Three upright copper bars bring 400 V mains down to a breaker, and over their free length of 532 mm a short circuit of 25 kA, with a first peak of 52.5 kA, would bend them sideways; an insulating brace is to hold them 255 mm above their lower bolts. The bars stand 45 mm apart, centre to centre, and measure 25.6 x 5.6 mm over their epoxy coating, with the copper 37 to 42 mm in front of a steel mounting plate. The plate has two M6 threads, 22.5 mm to the left and right of the middle bar, and the bars are already bolted in when the brace is fitted from the front; 30 a year.

Fitting from the front over bars already in place calls for a comb: three slots, open toward the plate. It is routed from 20 mm G10, which insulates and is strong in bending.

The longest span falls from 532 to 277 mm, which cuts the bending in the bars to about (277 / 532)² = 27 %. They push with 0.2 x 0.866 x 52.5² / 45 = 10.6 N/mm, so one bar loads the comb with about 1.25 x 10.6 x 266 = 3,500 N. A 15 mm bridge joins the prongs, its middle 15 mm from the force: 3,500 x 15 / 750 mm³ + 3,500 / 300 mm² = 82 MPa, well within the laminate's strength.

The slots are 47 mm deep, so the rounded ends clear the bars' edges. They are 26.2 mm wide, which gives 0.3 mm on each side of a bar: at 25.6 mm, just as wide as the coated bars, the comb would jam on three bars already bolted in, or scrape their coating. The screws run through the two inner prongs, which leave over 6 mm of laminate beside each 6.6 mm hole.

The model, in OpenSCAD:

```openscad
// Bar support. A comb that stands over the three mains bars.
// Drawn lying down: z = 0 is the mounting plate's face, z points to the front, and the upright bars run along y.

$fn = 96;
eps = 0.01;

CLEAR_6 = 6.6;  // ISO 273, medium
POLES = [-45, 0, 45];
BREAKER_PAD_H = 37;
BAR_W = 25;
BAR_T = 5;
BAR_SUPPORT_SIZE = [140, 20, 62];  // it halves the bars' span: 135 MPa in a short circuit of 25 kA

wide = BAR_SUPPORT_SIZE[0];
thick = BAR_SUPPORT_SIZE[1];
high = BAR_SUPPORT_SIZE[2];

slot_w = BAR_W + 1.2;  // on each side 0.3 of coating and 0.3 of clearance
slot_h = BREAKER_PAD_H + BAR_T + 5;
slot_r = 4.5;

module rounded_rectangle(w, h, r) {
    offset(r = r)
        square([w - 2 * r, h - 2 * r], center = true);
}

module comb_profile() {
    difference() {
        translate([-wide / 2, 0])
            square([wide, high]);
        // centred on the foot, so only the upper corners round the slots
        for (x = POLES)
            translate([x, 0])
                rounded_rectangle(slot_w, 2 * slot_h, slot_r);
    }
}

module comb() {
    difference() {
        rotate([90, 0, 0])
            linear_extrude(height = thick, center = true)
                comb_profile();
        // screws run down through the teeth between the bars
        for (s = [-1, 1])
            translate([s * POLES[2] / 2, 0, -eps])
                cylinder(d = CLEAR_6, h = high + 2 * eps);
    }
}

comb();
```
